- The pushing rod of a press actuator: 200 mm stroke, 200 mm/s, 10 kN in compression, 8.8 N m of torque.
- All positions run back from the tool face, on the axis.
- Tool: 12 mm centring pin, 8 deep; four M6 on a 26 circle.
- Guide: greased bronze bush, 38 H7, closing by 0.01 to 0.035 when pressed in.
- Anti-turn key: tongue 7.95 wide, its tip 15.2 from the axis and chamfered 0.4. Key and wiper touch the rod only behind 42 mm.
- Rear: a socket of 37.95 bore holds the rod from 307 to 328 and bears on its end. Two 5 mm pins enter at 315.85, a quarter turn either side of the key, 3.7 deep.
- A 20 mm screw enters up to 222 from the rear, with a 24.7 mm support on its tip, pierced lengthwise by two 2.5 mm holes. Trapped air must escape.
- Dust and oil mist; 300 a year.

The rod slides in bronze, resists turning and has to swallow the screw. It is 42CrMo4, turned and milled, then ground, because both the outside and the groove's flanks are running surfaces.

The outside is 37.93 h6, which leaves 0.035 to 0.10 mm of play in the pressed bush, as the tolerances fall. A 25 mm bore, 260 deep, clears the screw's 222 mm and guides its tip support. The tool end stays solid for the centring hole and M6 threads.

The key's groove is 8 mm wide with its floor 15 mm from the axis, so 2.5 mm of wall remains over the bore. About 608 mm² of section is left there, and about 560 at the pin holes, where 10 kN gives 18 MPa. The groove starts 33 mm from the tool face. It is at full width by 37, before key or wiper can reach its round end. It is open at the rear.

A 2 mm hole joins bore and groove to let air out; air ahead of the tip support reaches it through the support's own holes. The pin holes are reamed together with the socket's.

The part in FreeCAD (millimetres):

```python
"""Ram."""

import math
import FreeCAD as App
import Part
from FreeCAD import Vector

PITCH = {2: 0.4, 2.5: 0.45, 3: 0.5, 4: 0.7, 5: 0.8, 6: 1, 8: 1.25}
TAP_DRILL = {2: 1.6, 2.5: 2.05, 3: 2.5, 4: 3.3, 5: 4.2, 6: 5, 8: 6.8}
POINT = 140  # carbide drills
LEAD_IN = 0.5
PIN_PRESS = 0.02
TONGUE_W = 8
RAM_D = 38
RAM_PLAY = 0.07
RAM_L, RAM_CHAMFER = 328, 1
RAM_BORE, RAM_BORE_DEPTH = 25, 260
GROOVE_FROM, GROOVE_R, GROOVE_FILLET = 33, 15, 0.5  # the key's groove, open to the rear; key and wiper never reach its round end
RAM_VENT_Z, RAM_VENT_D = 300, 2  # the bore breathes into the groove
TOOL_PILOT_D, TOOL_PILOT_DEPTH = 12, 8  # H7
TOOL_PCD, TOOL_M, TOOL_TAP = 26, 6, 12
CARRIER_SOCKET_L = 21
BAND_Z = (4, 63)
BAND_W = 9.7
RAM_PIN_D = 5
RAM_PIN_DEPTH = 3.7
RAM_PIN_Z, RAM_PIN_TURNS = BAND_Z[0] + BAND_W / 2, (90, 270)  # from the socket's mouth; a wear band round the socket shuts the pins in

X, Z = Vector(1, 0, 0), Vector(0, 0, 1)


def front(x=0, y=0):
    return App.Placement(Vector(x, y, 0), App.Rotation(X, 180))


def back(z):
    return App.Placement(Vector(0, 0, z), App.Rotation())


def round_side(r, turn, z):
    return App.Placement(Vector(), App.Rotation(Z, turn)) * App.Placement(Vector(r, 0, z), App.Rotation(Z, X))


def half_section(points):
    """A turned section through (diameter, z) points."""
    corners = [Vector(d / 2, 0, z) for d, z in points]
    return Part.Face(Part.makePolygon(corners + corners[:1]))


def cutter(points):
    return half_section(points).revolve(Vector(), Z, 360)


def point_of(d):
    return d / 2 / math.tan(math.radians(POINT / 2))


def drilled(d, depth, lead):
    return cutter([(0, 0), (d + 2 * lead, 0), (d, -lead), (d, -depth), (0, -depth - point_of(d))])


def drill_depth(m, depth):
    return depth + 2 * PITCH[m]


def tapped(m, depth):
    core, deep = TAP_DRILL[m], drill_depth(m, depth)
    return cutter([(0, 0), (m, 0), (m, -depth), (core, -depth), (core, -deep), (0, -deep - point_of(core))])


def reamed(d, depth):
    core, deep = round(d - 0.2, 1), depth + 0.6
    return cutter([(0, 0), (d + 0.6, 0), (d, -0.3), (d, -depth), (core, -depth), (core, -deep), (0, -deep - point_of(core))])


def placed(shape, placement):
    return shape.transformed(placement.toMatrix())


d = RAM_D - RAM_PLAY

w = TONGUE_W / 2
low, high = GROOVE_FROM + w, GROOVE_FROM + RAM_L - w
a, b = Vector(-GROOVE_R, -w, low), Vector(-GROOVE_R, -w, high)
c, e = Vector(-GROOVE_R, w, high), Vector(-GROOVE_R, w, low)
slot = Part.Wire([
    Part.LineSegment(a, b).toShape(),
    Part.Arc(b, Vector(-GROOVE_R, 0, high + w), c).toShape(),
    Part.LineSegment(c, e).toShape(),
    Part.Arc(e, Vector(-GROOVE_R, 0, low - w), a).toShape(),
])
groove = Part.Face(slot).extrude(Vector(-RAM_D / 2, 0, 0))
floor_edges = [edge for edge in groove.Edges if edge.CenterOfMass.x > -GROOVE_R - 0.01]
groove = groove.makeFillet(GROOVE_FILLET, floor_edges)

ram = half_section([(0, 0), (d - 2 * RAM_CHAMFER, 0), (d, RAM_CHAMFER), (d, RAM_L - LEAD_IN), (d - 2 * LEAD_IN, RAM_L), (0, RAM_L)]).revolve(Vector(), Z, 360)
ram = ram.cut(placed(drilled(RAM_BORE, RAM_BORE_DEPTH, LEAD_IN), back(RAM_L)))

# the tool's face
ram = ram.cut(placed(reamed(TOOL_PILOT_D, TOOL_PILOT_DEPTH), front()))
for turn in (45, 135, 225, 315):
    x = TOOL_PCD / 2 * math.cos(math.radians(turn))
    y = TOOL_PCD / 2 * math.sin(math.radians(turn))
    ram = ram.cut(placed(tapped(TOOL_M, TOOL_TAP), front(x, y)))

ram = ram.cut(groove)
ram = ram.cut(Part.makeCylinder(RAM_VENT_D / 2, GROOVE_R, Vector(-GROOVE_R, 0, RAM_VENT_Z), X))
for turn in RAM_PIN_TURNS:
    side = round_side(RAM_D / 2, turn, RAM_L - CARRIER_SOCKET_L + RAM_PIN_Z)
    ram = ram.cut(placed(reamed(RAM_PIN_D - PIN_PRESS, RAM_PIN_DEPTH), side))

result = ram.removeSplitter()
Part.show(result)
```
